Design the lower arm of a 110 kg palletizing robot, 100 a year. Datum: the shoulder axis, with depths along it from the arm's middle plane.

At depth −90 a gearbox drives the arm with up to 7,800 N m, plus 6,500 N m of tilt. Its face has an 80 mm pilot, 24 M10 threads on a 224 mm circle and six M16 bolts coming through on a 176 mm circle. A crank turns on the same axis, its hub starting at depth 29. It needs a 40 mm journal held in the arm, loaded with 17 kN.

The elbow axis is 945 mm up. The next arm's hub there fills depths −43 to 93 and turns on a fixed shaft. The upper levelling link passes in front of the elbow at depths 121 to 157, and comes within 50 mm of its axis.

Four lines, 16 mm at most, climb with the arm. It swings from 40° back to 85° forward between cheeks 280 mm apart, and needs soft stops at both ends. The angle between the two arms runs from 25° to 155°, and needs soft stops on this arm's back: the crank's fork strikes there as the arms fold, and the next arm's tail as they stretch.

A hollow arm with a heavy foot, a fork and many bosses suits a cored sand casting at this volume. Ductile iron bears the shocks. Seats are milled afterwards.

The body is a box 171 mm deep with 12 mm walls, and the lines climb inside it to a clamp seat 535 mm up. The foot is a disc 306 mm across. Six M16 at 120 kN hold 6 × 120 × 0.15 × 0.088 = 9.5 kN m by friction, more than the peak, and 22 M10 screws add to that. The other two screw places lie under ribs that carry the box's walls to the journal's boss. The walls meet the foot in a 40 mm radius.

The boss is 84 mm across, with a seat 60 mm deep. It is cast solid, so that iron feeds the foot through it.

The fork's faces stand 4 mm from the hub. Its bores are 62 and 60 mm, so the shaft enters from one side. A lug beside the foot carries two buffers for the swing. Two more stand on the arm's back, 341 mm up for folding and 506 mm up for stretching.

CAD program (FreeCAD, mm):

```python
"""Lower arm; x points forward, y up the arm, and z is the depth along the shoulder axis."""

import FreeCAD as App
import Part
from FreeCAD import Vector
from math import acos, atan2, cos, radians, sin, tan, tau

NX = (-1, 0, 0)
PZ = (0, 0, 1)
NZ = (0, 0, -1)


def polar(r, angle, x=0, y=0):
    return x + r * cos(radians(angle)), y + r * sin(radians(angle))


def circle(r, count, start=0, x=0, y=0):
    return [polar(r, start + 360 * k / count, x, y) for k in range(count)]


def level(points, z):
    return [(x, y, z) for x, y in points]


# Seats are (at, way, face, steps); holes are (points, way, d, depth, tapped, sunk)
LOWER_ARM = 945
STRETCHED = 155  # the widest angle between the arms; they fold to 25
DRAFT, STOCK, LEAD = 2, 4, 0.8  # casting draft, machining stock, lead-in chamfer
COARSE = {3: 0.5, 4: 0.7, 5: 0.8, 6: 1, 8: 1.25, 10: 1.5, 12: 1.75, 16: 2, 20: 2.5, 24: 3}
CLEAR = {3: 3.4, 4: 4.5, 5: 5.5, 6: 6.6, 8: 9, 10: 11, 12: 13.5, 16: 17.5, 24: 26}
DRILL_POINT = {"reamed": 0.3, "bored": 0.18}  # its length under a pin's hole, in diameters
TOOLING = 7  # holes by which castings are screwed to the machine's plate
GAUGE = 8  # fine-bored holes for the pin by which an axis is zeroed
REDUCER_POSTS = 88  # size 320E
OUTPUT_PILOT, OUTPUT_RING = (80, 7), circle(112, 24, 7.5)  # the arm reducers' output face
OUTPUT_BOLTS = [polar(REDUCER_POSTS, 60 + 120 * k + a) for k in range(3) for a in (-12, 12)]
OUTPUT_FACE = 90
ROD_Z = 25
CROWN, ARM_WALL, ARM_NEAR, ARM_FAR, PRONG_OUT = 8, 12, 85, -86, 140
FORK_NEAR, FORK_FAR, ELBOW_NEAR, ELBOW_FAR = 97, -47, 148, -98
FOOT_R, FOOT_FACE, FOOT_PLATE = 153, -56, -47
FOOT_BLEND = 40  # the box's walls run out into the foot in this radius
RIB_TOP, RIB_ROOT = 30, 14  # two ribs carry the box's walls on to the middle of the foot, under the crank
FOOT_PILOT = ((0, 0, -OUTPUT_FACE), NZ, 2 * FOOT_R + 6, [OUTPUT_PILOT])
FOOT_SCREWS = (level([p for k, p in enumerate(OUTPUT_RING) if k not in (3, 7)], -40), PZ, CLEAR[10], OUTPUT_FACE - 40, None, (18, 28))  # none under the ribs
ELBOW_SEATS = [((0, LOWER_ARM, ELBOW_NEAR), PZ, 132, [(62, 53)]), ((0, LOWER_ARM, ELBOW_FAR), NZ, 132, [(95, 27), (60, 53)])]
CLAMP_SPAN = 40
LOWER_CLAMP = (24, 535, 0)
LOWER_CLAMP_HOLES = ([(LOWER_CLAMP[0] + s * CLAMP_SPAN / 2, LOWER_CLAMP[1], ARM_FAR) for s in (1, -1)], NZ, CLEAR[6], -ARM_FAR, None, (12, 78))
LOWER_TOOLING = (level([(56, 464), (12, 646)], ARM_FAR), NZ, TOOLING, ARM_WALL + 1)
ARM_BACK = -57
STOP_ROOM = 5.5
BUFFER_SEAT, BUFFER, BUFFER_AT = -63, (63, 63), (506, -32)
FOLD_AT = (341, 22)
FOLD_BUFFER = (84, 98)
BUFFER_HOLE = ([(BUFFER_SEAT, *BUFFER_AT)], NX, 10, 15, "blind")
FOLD_SCREWS = [(s * 22, 0) for s in (1, -1)]  # the crank's fork strikes the block on either side of them
FOLD_HOLES = ([(BUFFER_SEAT, FOLD_AT[0] + y, FOLD_AT[1]) for y, _ in FOLD_SCREWS], NX, 6, 11, "blind")
LINK_RELIEF = (47, 18, 60)  # the near prong is cut back to this radius between these directions, where the upper link comes by
SHOULDER_LUG = (83, 28, 60, -1)  # bearing, spread, high, side
STOP_R, STOP_Z, STOP_PAD, LUG_END = 179, 116, (66, 44), 137  # a buffer's middle from the axis and from the arms' plane, its length and width
STOP_SCREWS = [(s * 17, 0) for s in (1, -1)]
GAUGE_R = 194
LUG_GAUGE = (level([polar(GAUGE_R, SHOULDER_LUG[0])], -LUG_END), NZ, GAUGE, 12, "bored")


def moved(shape, x=0, y=0, z=0, turn=0):
    """A copy turned about z and then shifted."""
    return shape.transformed(App.Placement(Vector(x, y, z), App.Rotation(Vector(0, 0, 1), turn)).toMatrix())


def lug_seats(lug):
    """Where a lug's two buffers stand, on its drafted flanks."""
    bearing, spread, high, side = lug
    seats = []
    for s in (-1, 1):
        turn = App.Placement(Vector(0, 0, 0), App.Rotation(Vector(0, 0, 1), bearing + s * spread))
        flank = App.Placement(Vector(STOP_R, 0, side * STOP_Z), App.Rotation(Vector(1, 0, 0), s * (side * DRAFT - 90)))
        seats.append(turn * flank * App.Placement(Vector(0, 0, -high), App.Rotation()))
    return seats


def lug_holes(lug):
    return [([seat.multVec(Vector(x, y, 0)) for x, y in STOP_SCREWS], seat.Rotation.multVec(Vector(0, 0, 1)), 6, 11, "blind") for seat in lug_seats(lug)]


CRANK_BEARING = (40, 80, 23)
JOURNAL_BOSS = (42, 28)
JOURNAL_DEEP = 60
JOURNAL_SEAT = ((0, 0, JOURNAL_BOSS[1]), PZ, 2 * JOURNAL_BOSS[0] + 4, [(CRANK_BEARING[0], JOURNAL_DEEP)])
JOURNAL_THREAD = ([(0, 0, JOURNAL_BOSS[1] - JOURNAL_DEEP)], PZ, 12, 23, "blind")
FOOT_BOLTS = ([(-x, y, -OUTPUT_FACE) for x, y in OUTPUT_BOLTS], NZ, 16, 27, "blind")
BEAM_HALF = 52


def corners(*points):
    """Corner points (x, y, radius), anticlockwise, as the circles that round them."""
    rounds = []
    for before, (x, y, r), after in zip(points[-1:] + points[:-1], points, points[1:] + points[:1]):
        here = Vector(x, y, 0)
        a = (Vector(before[0], before[1], 0) - here).normalize()
        b = (Vector(after[0], after[1], 0) - here).normalize()
        centre = here + (a + b).normalize() * (r / sin(acos(a.dot(b)) / 2))
        rounds.append((centre.x, centre.y, r if b.cross(a).z > 0 else -r))
    return rounds


def oblong(x0, x1, y0, y1, r):
    return corners((x0, y0, r), (x1, y0, r), (x1, y1, r), (x0, y1, r))


def slot(x, y, length, width, lean=0):
    return [(*polar((length - width) / 2, lean + a, x, y), width / 2) for a in (180, 0)]


def outline(rounds, inset=0, z=0):
    """The line that a belt takes anticlockwise round circles (x, y, radius); a negative radius is a hollow."""
    rounds = [(Vector(x, y, z), r - inset) for x, y, r in rounds]
    if len(rounds) == 1:
        return Part.Wire([Part.makeCircle(rounds[0][1], rounds[0][0])])
    pairs = list(zip(rounds, rounds[1:] + rounds[:1]))
    leaves = [atan2((b - a).y, (b - a).x) - acos((ra - rb) / (b - a).Length) for (a, ra), (b, rb) in pairs]
    edges = []
    for k, ((a, ra), (b, rb)) in enumerate(pairs):
        start, end = leaves[k - 1], leaves[k]
        middle = start + ((end - start) % tau if ra > 0 else -((start - end) % tau)) / 2
        ways = [Vector(cos(t), sin(t), 0) for t in (start, middle, end)]
        edges.append(Part.Arc(*[a + w * ra for w in ways]).toShape())
        edges.append(Part.makeLine(a + ways[2] * ra, b + ways[2] * rb))
    return Part.Wire(edges)


def pad(rounds, z0, z1, edge=0, draft=DRAFT, inset=0):
    """A drafted extrusion from z0 to z1, with its far edge rounded."""
    solid = Part.makeLoft([outline(rounds, inset, z0), outline(rounds, inset + abs(z1 - z0) * tan(radians(draft)), z1)], True, True)
    return solid.makeFillet(edge, [e for e in solid.Edges if abs(e.CenterOfMass.z - z1) < 0.01]) if edge else solid


def slab(rounds, low, high, edge=0, parting=0, draft=DRAFT, inset=0):
    """An extrusion with draft both ways from the parting."""
    return pad(rounds, parting, high, edge, draft, inset).fuse(pad(rounds, parting, low, edge, draft, inset))


def cored(x, y, d, low, high, parting=0):
    """A cast hole, narrowest at the parting."""
    return slab([(x, y, d / 2)], low, high, parting=parting, draft=-DRAFT)


def across(wire, x):
    """A face drawn in (y, z), standing at x."""
    return Part.Face(wire.transformed(App.Placement(Vector(x, 0, 0), App.Rotation(Vector(1, 1, 1), 120)).toMatrix()))


def ring(rounds, start, arc):
    """A section drawn in (r, z), revolved about z from one direction through an arc."""
    turn = App.Rotation(Vector(0, 0, 1), start) * App.Rotation(Vector(1, 0, 0), 90)
    section = Part.Face(outline(rounds).transformed(App.Placement(Vector(0, 0, 0), turn).toMatrix()))
    return section.revolve(Vector(0, 0, 0), Vector(0, 0, 1), arc)


def joined(body, *more):
    for other in more:
        body = body.fuse(other).removeSplitter()
    return body


def blended(body, other, radius):
    """Two bodies joined, with a fillet along the edges where they meet."""
    old = Part.makeCompound(body.Edges + other.Edges)
    whole = joined(body, other)
    meeting = []
    for e in whole.Edges:
        middle = Part.Vertex(e.valueAt((e.FirstParameter + e.LastParameter) / 2))
        if middle.distToShape(old)[0] > 0.01:
            meeting.append(e)
    return whole.makeFillet(radius, meeting)


def turned(*points):
    """A half section (r, z), or (r, z, corner radius), revolved about z."""
    spots = [Vector(p[0], 0, p[1]) for p in points]
    bends = []
    for before, here, after, point in zip(spots[-1:] + spots[:-1], spots, spots[1:] + spots[:1], points):
        if len(point) == 3:
            radius = point[2]
            a, b = (before - here).normalize(), (after - here).normalize()
            half = acos(a.dot(b)) / 2
            middle = here + (a + b).normalize() * (radius / sin(half) - radius)
            bends.append((here + a * (radius / tan(half)), middle, here + b * (radius / tan(half))))
        else:
            bends.append((here,))
    edges = []
    for bend, following in zip(bends, bends[1:] + bends[:1]):
        if len(bend) == 3:
            edges.append(Part.Arc(*bend).toShape())
        edges.append(Part.makeLine(bend[-1], following[0]))
    return Part.Face(Part.Wire(edges)).revolve(Vector(0, 0, 0), Vector(0, 0, 1), 360)


def aimed(shape, at, way):
    """A copy with its origin at a point and its z axis along way."""
    return shape.transformed(App.Placement(Vector(at), App.Rotation(Vector(0, 0, 1), Vector(way))).toMatrix())


def bored(*seats):
    """What facing and boring take away."""
    cutters = []
    for at, way, face, steps in seats:
        points, top = [(0, STOCK + 6), (face / 2, STOCK + 6), (face / 2, 0)], 0
        for d, depth in steps:
            points += [(d / 2 + LEAD, -top), (d / 2, -top - LEAD), (d / 2, -depth)]
            top = depth
        cutters.append(aimed(turned(*points, (0, -top)), at, way))
    return cutters


def drilled(points, way, d, depth, tapped=None, sunk=None):
    """What drills, counterbores and taps take away; threads stand at their major diameter."""
    section = [(0, 1), (sunk[0] / 2, 1), (sunk[0] / 2, -sunk[1]), (d / 2, -sunk[1])] if sunk else [(0, 1), (d / 2, 1)]
    if tapped == "blind":
        pitch = COARSE[d]
        core, floor = (d - pitch) / 2, depth + 2 * pitch
        section += [(d / 2, -depth), (core, -depth), (core, -floor), (0, -floor - core * tan(radians(20)))]
    elif tapped in DRILL_POINT:
        section += [(d / 2, -depth), (0, -depth - DRILL_POINT[tapped] * d)]
    else:
        section += [(d / 2, -depth - 1), (0, -depth - 1)]
    cutter = turned(*section)
    return [aimed(cutter, p, way) for p in points]


ARM_SIDE = [(ARM_BACK + 40, 70, 40), (96, 70, 40), (-3864, 280, 4000), (0, LOWER_ARM, 82), (ARM_BACK - 2500, 390, -2500)]
ARM_WINDOW = corners((-4, 446, 24), (76, 446, 24), (74, 560, 300), (58, 664, 24), (-10, 664, 22))
ARM_ROOM = corners((ARM_BACK + 24, 160, 24), (100, 160, 24), (124, 290, 250), (124, 400, 1500), (97, 730, 28), (ARM_BACK + ARM_WALL, 780, 28), (ARM_BACK + ARM_WALL, 300, 250))
RIB_PLAN, RIB_GAP = [(-22, 24, 34), (92, 138, 34), (-16, 200, 34)], [(-14, 46, 18), (72, 140, 24), (68, 190, 24), (-4, 190, 24)]
FORK_GAP = corners((622, 4, 14), (720, FORK_FAR - 12, 80), (850, FORK_FAR, 200), (1150, FORK_FAR, 5), (1150, FORK_NEAR, 5), (790, FORK_NEAR, 120), (695, 78, 110))


def stop_lug(lug, parting, root, end):
    """The wedge that carries two buffers"""
    bearing, spread, high, _ = lug
    plan = [polar(-s * high, 90 + s * spread, *polar(STOP_R + along, s * spread)) for s in (-1, 1) for along in (3 - STOP_PAD[0] / 2, STOP_PAD[0] / 2 + 3)[::-s]]
    wedge = slab(corners(*[(*p, 5) for p in plan]), *sorted((root, end)), parting=parting, inset=(abs(parting) - STOP_Z + high * tan(radians(DRAFT / 2))) * tan(radians(DRAFT)))
    return moved(wedge, turn=bearing)


def link_relief():
    radius, first, last = LINK_RELIEF
    ends = [polar(100, a + turn, *polar(radius + 20, a)) for a, turn in ((first, -90), (last, 90))]
    return moved(pad([(0, 0, -radius), (*ends[0], 20), (*polar(150, (first + last) / 2), 20), (*ends[1], 20)], ELBOW_NEAR + 6, 106, 16), y=LOWER_ARM)


def journal_boss():
    """It rises from the middle of the foot, and is cast solid so that the foot is fed through it"""
    radius, face = JOURNAL_BOSS
    return turned((0, FOOT_PLATE - 2), (radius + 22, FOOT_PLATE - 2), (radius + 3, FOOT_PLATE + 3, 12), (radius, face + STOCK), (0, face + STOCK))


def lower_arm_skin():
    arm = slab(ARM_SIDE, ARM_FAR, PRONG_OUT + 5, draft=CROWN)
    # the near side flares out to the fork
    flare = outline(corners((-50, ARM_NEAR, 5), (590, ARM_NEAR, 700), (850, PRONG_OUT, 250), (1100, PRONG_OUT, 5), (1100, 200, 5), (-50, 200, 5)))
    arm = arm.cut(across(flare, -200).extrude(Vector(400, 0, 0)))
    sides = []
    for f in arm.Faces:
        u0, u1, v0, v1 = f.ParameterRange
        if abs(f.normalAt((u0 + u1) / 2, (v0 + v1) / 2).z) > 0.9:
            sides.append(f)
    arm = arm.makeFillet(14, [e for e in arm.Edges if sum(any(e.isSame(other) for other in f.Edges) for f in sides) == 1])
    arm = joined(
        arm,
        pad([(0, 0, FOOT_R)], -42, -OUTPUT_FACE - STOCK),
        pad(oblong(-70, 80, -40, 110, 20), FOOT_PLATE - 5, RIB_TOP),  # the core leaves the ribs of this
        pad([(0, 0, FOOT_R - 4), (0, 235, 40)], -45, -82, 6),
    )
    arm = blended(arm, stop_lug(SHOULDER_LUG, ARM_FAR + 1, ARM_FAR + 10, -LUG_END), 5)
    arm = blended(arm, pad([(0, LOWER_ARM, 64)], 110, ELBOW_NEAR + STOCK), 4)
    arm = blended(arm, pad([(0, LOWER_ARM, 62)], -60, ELBOW_FAR - STOCK), 4)
    arm = arm.cut(link_relief())
    arm = joined(arm, journal_boss())
    for (y, z), (long, wide) in ((FOLD_AT, FOLD_BUFFER), (BUFFER_AT, (BUFFER[0], BUFFER[0] + 8))):  # the buffers' seats
        arm = joined(arm, slab(oblong(BUFFER_SEAT - 5, -20, y - long / 2 - 3, y + long / 2 + 3, 6), z - wide / 2 + 1, z + wide / 2 - 1))
    arm = joined(arm, pad(oblong(-69, -45, 728, 752, 6), 40, 104, 3))  # pad on the near prong's back
    arm = arm.cut(cored(0, LOWER_ARM, 44, -120, 170))
    return arm.cut(pad([(0, 0, OUTPUT_PILOT[0] / 2 - STOCK)], -OUTPUT_FACE - STOCK - 1, OUTPUT_PILOT[1] - OUTPUT_FACE - 3, 2))


def foot_room():
    """Room for the crank, which leaves the ribs standing, and the groove in which the screws lie."""
    ribs = blended(pad(RIB_PLAN, FOOT_PLATE - 0.3, FOOT_PLATE - 10, inset=-2 * RIB_ROOT), pad(RIB_PLAN, FOOT_PLATE - 5, RIB_TOP + 30), RIB_ROOT)
    ribs = ribs.cut(turned((0, 4), (JOURNAL_BOSS[0] - 2, 4), (JOURNAL_BOSS[0] + 4, -15, RIB_ROOT), (FOOT_R + 6, RIB_TOP, 20), (FOOT_R + 6, 100), (0, 100)))
    room = turned((0, FOOT_PLATE), (FOOT_R + 5, FOOT_PLATE, FOOT_BLEND), (FOOT_R + 5, 100), (0, 100)).cut(ribs)
    return joined(room, ring(oblong(100, 131, FOOT_FACE, FOOT_PLATE + 9, 4), 150, 240))


def prong_bead():
    """It rims the elbow's hub on the inside of the far prong, and is open where the hub comes in."""
    return moved(ring(oblong(72, 88, FORK_FAR - 8, FORK_FAR + 8, 5), 226, 108), y=LOWER_ARM)


def lower_arm_room():
    """The core: foot, hollow, window and fork gap."""
    gap = across(outline(FORK_GAP), 110)
    along = Vector(1, -0.25, 0).normalize() * 300
    room = joined(gap.extrude(along), gap.extrude(along * -1))
    room = room.common(slab(oblong(-125, 160, 560, 1070, 20), -150, 150))
    room = room.cut(prong_bead())
    room = joined(room, slab(ARM_ROOM, ARM_FAR + ARM_WALL, ARM_NEAR - ARM_WALL, 12, draft=CROWN))
    # the far wall thickens toward the foot
    wall = [(0, -100), (370, -100), (370, -78), (210, FOOT_PLATE + 2), (0, FOOT_PLATE + 2), (0, -100)]
    room = room.cut(Part.Face(Part.makePolygon([Vector(-200, y, z) for y, z in wall])).extrude(Vector(400, 0, 0)))
    room = room.cut(pad(slot(*LOWER_CLAMP[:2], 74, 34), -80, LOWER_CLAMP[2], 2))
    room = joined(
        room,
        foot_room(),
        slab(RIB_GAP, FOOT_PLATE, ARM_NEAR - ARM_WALL - 2, 10),
        pad(ARM_WINDOW, 55, 125),
        moved(slab(oblong(-320, -120, -23, 10, 8), ROD_Z - BEAM_HALF - 3, ROD_Z + BEAM_HALF + 3, 3), y=LOWER_ARM, turn=STRETCHED + STOP_ROOM - 90),  # room for the tail
    )
    room = room.cut(slab(oblong(-70, -34, BUFFER_AT[0] - 44, BUFFER_AT[0] + 44, 12), ARM_FAR, 30, 6))  # backing of the round buffer
    return room.cut(journal_boss())


arm = lower_arm_skin().cut(lower_arm_room())
for (y, z), (long, wide) in ((FOLD_AT, FOLD_BUFFER), (BUFFER_AT, BUFFER)):
    arm = arm.cut(Part.makeBox(10, long + 10, wide + 10, Vector(BUFFER_SEAT - 10, y - long / 2 - 5, z - wide / 2 - 5)))
for seat in bored(FOOT_PILOT, JOURNAL_SEAT, *ELBOW_SEATS):
    arm = arm.cut(seat)
for holes in (FOOT_SCREWS, FOOT_BOLTS, LOWER_CLAMP_HOLES, LOWER_TOOLING, BUFFER_HOLE, FOLD_HOLES, JOURNAL_THREAD, LUG_GAUGE, *lug_holes(SHOULDER_LUG)):
    arm = arm.cut(drilled(*holes))

result = arm.removeSplitter()
Part.show(result)
```
